- Stops the 8 mm push rod of a sealant gun from running back under pressure, lets it pass forward, and frees it at a press of the thumb.
- Datum: the rod's axis, and the back face of the frame's rear wall.
- A lug 11 mm wide behind the plate takes the load on a nose of 3 mm radius, centred 10.9 mm behind the wall and 16 mm above the axis.
- The lug's neck is 4.5 mm thick. It runs from wall to lug, with its underside 12.6 mm above the axis.
- A spring round the rod, 10.4 mm outside, presses the plate rearward with 14 to 17 N.
- A ledge 4.9 mm behind the wall, 15.5 to 19.5 mm below the axis, stops the pressed plate square to the rod.
- The grip's horn slopes from 37 mm below the axis at the wall to 58 mm at its tip; the thumb works above it.
- Thumb force without pressure: 20 N at most.
- Back load from the rod: up to 1,950 N. The rod has 30 HRC.
- 50,000 a year, for outdoor use.

The plate rocks on the lug's nose, so its top has to get past the neck. A fork 5.4 mm wide straddles it with 0.45 mm on each side.

It is stamped from 3 mm steel C45, hardened and tempered to 42 to 46 HRC to bite the rod, and zinc-plated. Hydrogen from the plating can crack steel this hard under load, so the plate is baked at about 200 °C within four hours of plating. The 8.2 mm hole has a 2 mm land and bites at 4.9°. Its edges are then 2.7 mm apart along the rod, so it holds from a friction coefficient of 2.7 / (2 × 16) = 0.084.

The weakest place is the top of the hole, where the countersink thins the 20 mm width: 1,950 × 11.9 / 25 = 930 MPa. Hardened C45 carries that; soft C45 would not.

From 19 mm below the axis the tail bends back by 25°, toward the thumb, on a 14 mm inside radius that suits the press. It ends about 40 mm below the axis, well above the horn. Pressed some 33 mm below the axis, it needs 17 × 16 / 49 = 5.6 N.

The model, in FreeCAD:

```python
"""Release plate. Forked at the top to straddle the neck of the lug; the tail is bent back for the thumb.

The origin is on the hole's axis, midway through the plate's thickness; Y points up and Z to the rear.
"""

import FreeCAD as App
import Part
from FreeCAD import Vector

BITE_D = 8.2
RELEASE_LAND = 2
RELEASE_T, RELEASE_W, RELEASE_TOP = 3, 20, 18
NOTCH_W, NOTCH_Z, NOTCH_R, EAR_R = 5.4, 11.5, 1, 3
BEND_AT, BEND_R, BEND_ANGLE = 19, 14, 25
TAIL_L, TAIL_W, TAIL_R = 15.5, 16, 8


def both_sides(half, middle=0):
    """Corners followed by their mirror image."""
    return half + [(2 * middle - c[0], *c[1:]) for c in reversed(half)]


def sheet(corners):
    """Flat piece of the plate's thickness, centred on Z = 0."""
    points = [Vector(x, y, -RELEASE_T / 2) for x, y in corners]
    return Part.Face(Part.makePolygon(points + points[:1])).extrude(Vector(0, 0, RELEASE_T))


def corner_edges(shape, wanted):
    """Edges through the thickness of a sheet whose X and Y satisfy wanted."""
    centres = [(e, e.CenterOfMass) for e in shape.Edges]
    return [e for e, c in centres if abs(c.z) < 0.001 and wanted(c.x, c.y)]


w, notch = RELEASE_W / 2, NOTCH_W / 2
bend_z = RELEASE_T / 2 + BEND_R

plate = sheet(both_sides([(w, -BEND_AT), (w, RELEASE_TOP), (notch, RELEASE_TOP), (notch, NOTCH_Z)]))
plate = plate.makeFillet(EAR_R, corner_edges(plate, lambda x, y: abs(x) > w - 0.1 and y > RELEASE_TOP - 0.1))
plate = plate.makeFillet(NOTCH_R, corner_edges(plate, lambda x, y: abs(x) < notch + 0.1 and y > NOTCH_Z - 0.1))

sink = RELEASE_T - RELEASE_LAND
plate = plate.cut(Part.makeCylinder(BITE_D / 2, RELEASE_T, Vector(0, 0, -RELEASE_T / 2)))
plate = plate.cut(Part.makeCone(BITE_D / 2, BITE_D / 2 + sink, sink, Vector(0, 0, RELEASE_T / 2 - sink)))

bend_axis = Vector(0, -BEND_AT, bend_z), Vector(-1, 0, 0)
section = [
    Vector(x, -BEND_AT, z)
    for x, z in both_sides([(w, -RELEASE_T / 2), (w, RELEASE_T / 2)])
]
bend = Part.Face(Part.makePolygon(section + section[:1])).revolve(*bend_axis, BEND_ANGLE)

# The tail is drawn flat, then swung rearward around the bend
tail = sheet(both_sides([(w, -BEND_AT), (TAIL_W / 2, -BEND_AT - TAIL_L)]))
tail = tail.makeFillet(TAIL_R, corner_edges(tail, lambda x, y: y < -BEND_AT - TAIL_L + 0.1))
tail = tail.rotated(*bend_axis, BEND_ANGLE)

result = plate.fuse(bend).fuse(tail).removeSplitter()
Part.show(result)
```
